A violin tailpiece has a raised strip across its wide end. A string hung directly on the tailpiece passes over it and must stay clear of the wood.

What it fits, measured from the highest point of the groove's floor, on the centreline:
- The groove is 1.8 mm wide and open at both ends, 20.2 mm either side of centre.
- Its floor falls outward at 12° as far as 8.2 mm from centre, then at 24°.
- The body's surface is 2.8 mm above the datum at the centre. It falls away at 15° and rounds over towards the sides.

The strip should stand at least 1.8 mm above that surface and contrast with dark wood. Strings up to 1 mm thick, pulling up to 85 N, bend over it and mustn't be nicked. It is fixed for good. 20,000 a year.

Maple is pale against the dark body and hard enough to carry a string. The piece is routed from thin strip, so it has one thickness: 1.7 mm, which leaves 0.1 mm in the groove for glue.

The underside copies the four slopes of the groove's floor, 0.1 mm higher, so the strip beds along its whole length on a thin glue line. It is 40.4 mm long, to finish flush with the body's sides.

The crest follows the body's roof shape and stands about 2.2 mm above it. At the centre the strip is 4.9 mm high, more than half of it in the groove, which supports it against the string's forward pull. Both long edges of the crest are rounded to 0.5 mm, cut from either side, so a string bends over a curve and not a corner.

CAD program (FreeCAD, mm):

```python
"""Fret: x runs across the tailpiece, y up and z along it.

y = 0 lies 3.4 mm below the highest point of the groove's floor.
Only the heights in ROWS count from the body's underside, 4.9 mm lower still.
"""

import FreeCAD as App
import Part
from FreeCAD import Vector
from math import cos, radians, tan

LENGTH = 114
WIDTH = 42
FRET_X = 3.6
ROWS = [  # x, half width, ridge height, height of the shoulder's control point, slope at the ridge
    (0, WIDTH / 2, 10.2, 5, 13),
    (FRET_X, 20.2, 11.1, 5.5, 15),
    (20, 16.1, 10.3, 5.8, 14),
    (38, 11.4, 9.2, 5.2, 17),
    (56, 8.3, 8.6, 5, 21),
    (75, 7.6, 8.9, 5.6, 24),
    (94, 7.7, 10.5, 7, 26),
    (103, 7.8, 11.3, 7.6, 26),
    (112, 7.9, 11.2, 7.6, 26),
    (LENGTH, 7.4, 10.4, 7.2, 26),
]
CROWN = 0.57  # share of the half width over which a slope keeps its angle
INNER, OUTER = (3.9, 0, 12), (10.7, -2.2, 24)  # tuner seats, flats under the wide end that the groove's floor runs parallel to: x, y, lean
FRET_W, FRET_R, GLUE = 1.8, 0.5, 0.1
FRET_ROW = (ROWS[1][1], 8.4, 3.3, 15)  # as a row of the body, without x
FRET_FOOT = -1.8  # its ends are upright below this height
GROOVE_FLOOR = 2.5  # above the tuner seats


def roof(half, ridge, shoulder, slope, foot):
    """Control points of one slope, from the ridge round the shoulder."""
    return (0, ridge), (CROWN * half, ridge - CROWN * half * tan(radians(slope))), (half, shoulder), (half, foot)


def arch(height, half):
    """Corners, from left to right, of four flats that lie so high above the tuner seats."""
    (inner_top, inner_slope), (outer_top, outer_slope) = [
        (z + height / cos(radians(lean)) + y * tan(radians(lean)), tan(radians(lean)))
        for y, z, lean in (INNER, OUTER)
    ]
    knee = (outer_top - inner_top) / (outer_slope - inner_slope)
    right = [(knee, inner_top - knee * inner_slope), (half, outer_top - half * outer_slope)]
    return [(-x, y) for x, y in reversed(right)] + [(0, inner_top)] + right


def bezier(points):
    curve = Part.BezierCurve()
    curve.setPoles([Vector(x, y, 0) for x, y in points])
    return curve.toShape()


def fret_outline():
    floor = arch(GROOVE_FLOOR + GLUE, FRET_ROW[0])
    slope = roof(*FRET_ROW, FRET_FOOT)
    left_slope = [(-x, y) for x, y in reversed(slope)]
    underside = [slope[-1]] + floor[::-1] + [left_slope[0]]
    polygon = Part.makePolygon([Vector(x, y, 0) for x, y in underside])
    return Part.Wire([bezier(left_slope), bezier(slope)] + polygon.Edges)


half_width = (FRET_W - GLUE) / 2
profile = Part.Face(fret_outline())
fret = profile.extrude(Vector(0, 0, half_width)).fuse(profile.extrude(Vector(0, 0, -half_width))).removeSplitter()

# the curved edges of both flat sides
rims = [
    edge
    for edge in fret.Edges
    if not isinstance(edge.Curve, Part.Line) and abs(edge.CenterOfMass.z) > half_width / 2
]
fret = fret.makeFillet(FRET_R, rims)

result = fret
Part.show(result)
```
